- Two of these carry the rollers of a robot's conveyor, one at each end of the roller axles; 200 a year.
- Datum: the top of the supporting frame, and mid-length.
- Ten hexagonal axles, 11.1 mm across flats, lie 116.6 mm up at 95.25 mm pitch, centred. The faces toward the rollers are 520.7 mm apart; the frame is 596.9 mm over its outer edges.
- M8 frame screws: at 0, ±161, ±323.85 and ±361.95 mm, 19 mm in from the frame's outer edge.
- Three cross members, 53.3 mm up, centred at 0 and ±533 mm, each with two M8 threads 50.8 mm apart.
- A guide rail rests 142 mm up on seven M6 screws at 185.7 mm pitch, 20 mm in. A small sensor near each end is held by two M3 screws, at 425.5 and 445.5 mm, 16 mm in.
- Loads: a 50 kg box, and 640 N lengthwise from a load stop on an end cross member.
- Hands and boxes touch it.

The piece has to be a wall for the axles with a shelf above and below, so I bend a channel from 3 mm S235. Its 38.1 mm flanges point outward. The rollers' side stays free, and every screw can be reached from outside.

The 142 mm depth comes from the guide's height, not from strength. With the box over the last roller, one channel carries 245 N, 67 mm beyond the last frame screw. That is 16 N m, under 2 MPa in the web alone.

Length is 1143 mm, to reach past the outer screws of the end cross members. The axle holes are hexagons of 11.4 mm, so the axles slide but can't turn. Their corners end about 12 mm below the upper bend and stay true. Cutting all ten in one flat blank holds the pitch. The sensor holes are threaded M3 in the sheet.

Hands touch the channel, and its ends reach 210 mm past the last frame screws. Left square, the four free corners of its flanges would be sharp points out there, so each has a 5 mm radius, cut in the blank. All cut edges are deburred while the blank is still flat.

The model, in CadQuery:

```python
"""Side channel. The web's inner face lies on y = CHANNEL_FLANGE; the flanges point to y = 0. All cut edges are deburred."""

import math
import cadquery as cq

SIDES = (-1, 1)
SHEET = 3.04
BEND_RADIUS = 4
CLEAR = {6: 6.6, 8: 9}
GRID = 38.1
HALF = GRID / 2
FRAME_WIDTH = 762
LEG_LENGTH = 622.3
FOOT_Z = 128
OUTER_X = FRAME_WIDTH / 2
LEG_X = OUTER_X - GRID
LEG_TOP = FOOT_Z + LEG_LENGTH
FRAME_TOP = LEG_TOP + GRID
CHANNEL_LENGTH, CHANNEL_DEPTH, CHANNEL_FLANGE = 1143, 142, 38.1
CHANNEL_TOP = FRAME_TOP + CHANNEL_DEPTH
ROLLERS = 10
ROLLER_PITCH = 95.25
ROLLER_X = [(k - (ROLLERS - 1) / 2) * ROLLER_PITCH for k in range(ROLLERS)]
ROLLER_Z = CHANNEL_TOP - 25.4
AXLE_HOLE = 11.4
FOOT_BOLT_X = (-LEG_X - HALF, -LEG_X + HALF, -161, 0, 161, LEG_X - HALF, LEG_X + HALF)
SPREADER_X, SPREADER_Z, SPREADER_PORTS = (-533, 0, 533), FRAME_TOP + 53.3, 50.8
GUIDE_BOLT_X, GUIDE_BOLT_Y = [k * 185.7 for k in range(-3, 4)], 20
END_SENSOR_X, END_SENSOR_Y, SENSOR_FOOT_HOLES = 464, 16, (18.5, 38.5)


def holes(d, points, plane, depth):
    """Cylinders that start at the points of a plane and run along its normal."""
    return cq.Workplane(plane).pushPoints(points).circle(d / 2).extrude(depth)


# room: from the start of a right-angled bend to the flange's outer face
x, room, web = CHANNEL_LENGTH / 2, BEND_RADIUS + SHEET, CHANNEL_FLANGE

channel = (
    cq.Workplane("YZ", origin=(-x, 0, 0))
    .moveTo(0, 0)
    .lineTo(web - room, 0)
    .tangentArcPoint((web, room), relative=False)
    .lineTo(web, CHANNEL_DEPTH - room)
    .tangentArcPoint((web - room, CHANNEL_DEPTH), relative=False)
    .lineTo(0, CHANNEL_DEPTH)
    .lineTo(0, CHANNEL_DEPTH - SHEET)
    .lineTo(web - room, CHANNEL_DEPTH - SHEET)
    .tangentArcPoint((web - SHEET, CHANNEL_DEPTH - room), relative=False)
    .lineTo(web - SHEET, room)
    .tangentArcPoint((web - room, SHEET), relative=False)
    .lineTo(0, SHEET)
    .close()
    .extrude(CHANNEL_LENGTH)
    .edges("|Z and <Y")
    .fillet(5)  # the flanges' free corners, which hands touch
)

# hexagonal axle holes, a corner up
axle_holes = (
    cq.Workplane(cq.Plane(origin=(0, web, 0), xDir=(0, 0, 1), normal=(0, -1, 0)))
    .pushPoints([(ROLLER_Z - FRAME_TOP, -at) for at in ROLLER_X])
    .polygon(6, AXLE_HOLE / math.cos(math.pi / 6))
    .extrude(SHEET)
)

back = cq.Plane.named("XZ", origin=(0, web, 0))
bottom = cq.Plane.named("XY")
top = cq.Plane.named("XY", origin=(0, 0, CHANNEL_DEPTH))

result = (
    channel.cut(axle_holes)
    .cut(holes(CLEAR[8], [(at + s * SPREADER_PORTS / 2, SPREADER_Z - FRAME_TOP) for at in SPREADER_X for s in SIDES], back, SHEET))
    .cut(holes(CLEAR[8], [(at, HALF) for at in FOOT_BOLT_X], bottom, SHEET))
    .cut(holes(CLEAR[6], [(at, GUIDE_BOLT_Y) for at in GUIDE_BOLT_X], top, -SHEET))
    .cut(holes(3, [(s * (END_SENSOR_X - d), END_SENSOR_Y) for s in SIDES for d in SENSOR_FOOT_HOLES], top, -SHEET))
)
```
